At the tail of a small racing-type quadcopter, one piece has to hold the video antenna, the receiver's T antenna and a tilting GPS mount, and survive tumbles on grass; 50 a year are needed. Taking the centre of the frame's underside as datum, x aft and z up, it sits against two plates ending at x = 69.3, 35 mm wide and 26 mm high overall, with M2 threads at y = ±10.3, z = 3 and 23. Two 3.5 mm battery leads with their plug already soldered on leave low in the middle, and GPS wires pass above them. The video antenna has a 3 mm stem, sleeved to 4 mm where it is held, and should stand upright when the craft flies about 30° nose down; the T antenna is a 2.6 mm rod, 53 mm long, lying crosswise, with a 1.1 mm lead from its middle; the GPS mount is 24.6 mm wide and hangs on M2 screws along a cross axis at x = 88.4, z = 8.9.

The soldered battery plug decides the shape: the block is a frame round a 24.9 mm window, open below over 12 mm, so it drops on over the leads.

- A chimney leans 32° aft, which brings the antenna upright in fast flight. Its bore is 4.1 mm for a 4 mm stem; thinner ones are sleeved.
- PA12 is too stiff to grip by itself, so a 1 mm slit, 12 mm long, lets an M2 screw and a captive locknut close the bore. Below the slit, where it can't spring open, the bore widens to 4.4 mm.
- The T antenna passes through slots in both side walls and is tied to two ledges inside. Closed 2.8 mm holes wouldn't let it in: rod and lead side by side need 3.7 mm, and the rod is too long to go in from inside the window. So the slots are open to the face that meets the plates, and the antenna goes in from there, lead and all, before the block is fitted. They are 3.6 mm high, which lets the rod rise over the 0.3 mm lips of the ledges with 0.3 mm to spare, and leave 4.5 mm of each wall behind them.
- Two ears, each 5.05 mm thick, take the GPS mount between them. They stand 24.9 mm apart, like the window's sides: 24.6 mm, just the mount's width, would leave no play between two printed parts.

Powder printing suits the leaning bore and the cross holes, which need no support. The block is built on the flat face that meets the plates.

The part in build123d (millimetres):

```python
"""Antenna block. In the frame's coordinates."""

from build123d import *

PLATE_T = 4
BAY_H = 18  # between the plates
Z_TOP = PLATE_T + BAY_H
FRAME_H = Z_TOP + PLATE_T
M2_CLEAR = 2.4
LEAD_IN = 0.3
LOCKNUT_M2 = (4, 1.6, 2.2)  # across flats, hexagon, overall
TAIL_X = 69.3
TAIL_W = 35
TAIL_NOTCH_W = 12
TAIL_SCREW_Y, TAIL_SCREW_Z = 10.3, 3
BLOCK_X, BLOCK_CHAMFER = 80, 2.3
WINDOW_W, WINDOW_Z, WINDOW_R = 24.9, (6, 20), 1.5  # also the gap between the ears: the GPS mount's 24.6 and 0.3 of play
PIVOT_X, PIVOT_Z, EAR_R = 88.4, 8.9, 3.3
CHIMNEY_TOP, CHIMNEY_LEAN = (87.6, 35.2), 32
CHIMNEY = ((0, 3.2, 3.2, 3.3), (-4, 3.6, 3.3, 3.6), (-8, 4.3, 3.4, 4.5), (-12, 5.7, 3.4, 7), (-16, 8.6, 2.6, 11))  # along, forward, aft, half width
STEM_D, CLAMP_SLIT, CLAMP_SLIT_L = 3, 1, 12
SLEEVE_D, CLAMP_PLAY = 4, 0.1  # the clamp takes a 4 mm stem, and a thinner one in heat-shrink sleeve
STEM_RELIEF = 0.4  # below the slit, where the bore cannot spring open
CLAMP_AT, CLAMP_R, CLAMP_W, CLAMP_SEAT = (4.2, -7.3), 2.8, 5.4, (4.9, 6)
CLAMP_NUT_R = 3.1
CLAMP_WEB = ((0, -1.5, 0), (3.1, -1.5, 0), (3.5, -4, 2), (6.2, -5.5, 0), (5.5, -9.6, 0), (3.4, -11, 1.5), (3, -13, 0), (0, -13, 0))  # aft, along, radius
T_AT = (73.7, 13.2)
T_D = 2.6
T_SLOT_H = 3.6  # room to lift the T antenna over the lips of its ledges
STEM_START = -17
SADDLE_DROP, SADDLE_L = 2.6, 3.5  # the ledges that the T antenna is tied to
ON_BASE = (Align.CENTER, Align.CENTER, Align.MIN)
HANGING = (Align.CENTER, Align.CENTER, Align.MAX)


def rounded_outline(corners):
    """A face through corners (x, y, radius)."""
    if sum(a[0] * b[1] - b[0] * a[1] for a, b in zip(corners, [*corners[1:], corners[0]])) < 0:
        corners = corners[::-1]
    face = Face(Wire.make_polygon([(x, y) for x, y, _ in corners]))
    for x, y, radius in corners:
        if radius:
            face = face.fillet_2d(radius, [face.vertices().sort_by_distance((x, y, 0))[0]])
    return face


TAIL_SCREWS = [(y, z) for z in (TAIL_SCREW_Z, FRAME_H - TAIL_SCREW_Z) for y in (-TAIL_SCREW_Y, TAIL_SCREW_Y)]
CHIMNEY_PLANE = Plane((CHIMNEY_TOP[0], 0, CHIMNEY_TOP[1])).rotated((0, CHIMNEY_LEAN, 0))

front = Plane.YZ.offset(TAIL_X)
side, top = TAIL_W / 2, FRAME_H - BLOCK_CHAMFER
half = [(side - BLOCK_CHAMFER, 0, 0), (side, BLOCK_CHAMFER, 1.5), (side, top, 2), (side - BLOCK_CHAMFER, FRAME_H, 2)]
shell = rounded_outline(half + [(-y, z, r) for y, z, r in half[::-1]])
ear = rounded_outline([(BLOCK_X - 2, 0, 0), (BLOCK_X + 3, PIVOT_Z - EAR_R - 1, 6), (PIVOT_X + EAR_R, PIVOT_Z - EAR_R + 0.3, EAR_R - 0.4),
                       (PIVOT_X + EAR_R, PIVOT_Z + EAR_R, EAR_R - 0.1), (BLOCK_X + 1, PIVOT_Z + EAR_R, 5.5), (BLOCK_X, WINDOW_Z[1], 0), (BLOCK_X - 2, WINDOW_Z[1], 0)])
clamp, web, bore = CHIMNEY_PLANE * Pos(CLAMP_AT[0], 0, CLAMP_AT[1]) * Rot(90, 0, 0), rounded_outline(CLAMP_WEB), SLEEVE_D + CLAMP_PLAY
with BuildPart() as block:
    with BuildSketch(Plane.XZ.offset(WINDOW_W / 2), Plane.XZ.offset(-side)):  # ears for the GPS mount
        add(ear)
    extrude(amount=side - WINDOW_W / 2)
    with BuildSketch(front):
        add(shell)
    extrude(amount=PIVOT_X + 2 * EAR_R - TAIL_X, mode=Mode.INTERSECT)
    with BuildSketch(front):
        add(shell)
    extrude(amount=BLOCK_X - TAIL_X)
    for along, forward, aft, across in CHIMNEY:
        with BuildSketch(CHIMNEY_PLANE.offset(along)):
            with Locations(((aft - forward) / 2, 0)):
                Ellipse((aft + forward) / 2, across)
    loft()
    with BuildSketch(Plane(CHIMNEY_PLANE * Rot(90, 0, 0))):  # the web that blends the clamp's boss into the chimney
        add(web)
    extrude(amount=CLAMP_W / 2 - 0.5, both=True)
    with Locations(clamp):
        Cylinder(CLAMP_R, CLAMP_W)
        with Locations((0, 0, CLAMP_W / 2)):  # seat of the clamp screw
            Cylinder(CLAMP_SEAT[0] / 2, CLAMP_SEAT[1], align=ON_BASE, mode=Mode.SUBTRACT)
        Hole(M2_CLEAR / 2)
    with BuildSketch(Plane(clamp).offset(-CLAMP_W / 2)):  # pocket that holds its locknut
        Circle(CLAMP_NUT_R)
    extrude(amount=-LOCKNUT_M2[1])
    with BuildSketch(Plane(clamp).offset(-CLAMP_W / 2)):
        RegularPolygon(LOCKNUT_M2[0] / 2 + 0.1, 6, major_radius=False)
    extrude(amount=-CLAMP_SEAT[1], mode=Mode.SUBTRACT)
    with BuildSketch(front):
        with Locations((0, sum(WINDOW_Z) / 2)):
            RectangleRounded(WINDOW_W, WINDOW_Z[1] - WINDOW_Z[0], WINDOW_R)
        Rectangle(TAIL_NOTCH_W, sum(WINDOW_Z))  # open below, so that it drops on over the battery leads
    extrude(amount=PIVOT_X - TAIL_X, mode=Mode.SUBTRACT)
    with BuildSketch(Plane.XZ):  # slots in the side walls, open in front, so that the T antenna goes in with its lead on
        with Locations(T_AT):
            Circle(T_SLOT_H / 2)
            Rectangle(T_AT[0] - TAIL_X + 1, T_SLOT_H, align=(Align.MAX, Align.CENTER))
    extrude(amount=TAIL_W, both=True, mode=Mode.SUBTRACT)
    with BuildSketch(Plane.XZ.offset(WINDOW_W / 2 - SADDLE_L), Plane.XZ.offset(-WINDOW_W / 2)):
        with Locations((T_AT[0], T_AT[1] - SADDLE_DROP)):
            Circle(T_D / 2)
            Rectangle(T_D, SADDLE_DROP - 1.1, align=(Align.CENTER, Align.MIN))
    extrude(amount=SADDLE_L)
    with Locations(CHIMNEY_PLANE):
        CounterSinkHole(bore / 2, bore / 2 + LEAD_IN, STEM_D - STEM_START, 90)
        Box(2 * CLAMP_AT[0], CLAMP_SLIT, CLAMP_SLIT_L, align=(Align.MIN, Align.CENTER, Align.MAX), mode=Mode.SUBTRACT)
    with Locations(CHIMNEY_PLANE.offset(1 - CLAMP_SLIT_L)):
        Cylinder((SLEEVE_D + STEM_RELIEF) / 2, 1 + STEM_D - STEM_START - CLAMP_SLIT_L, align=HANGING, mode=Mode.SUBTRACT)
    with Locations(Plane.XZ):
        with Locations((PIVOT_X, PIVOT_Z)):
            Hole(M2_CLEAR / 2)
        with Locations(T_AT):
            Hole(T_D / 2 + 0.1)  # grooves the ledges
    with Locations(*[front * Pos(y, z) for y, z in TAIL_SCREWS]):
        Cylinder(M2_CLEAR / 2, BLOCK_X - TAIL_X, align=ON_BASE, mode=Mode.SUBTRACT)

result = block.part
```
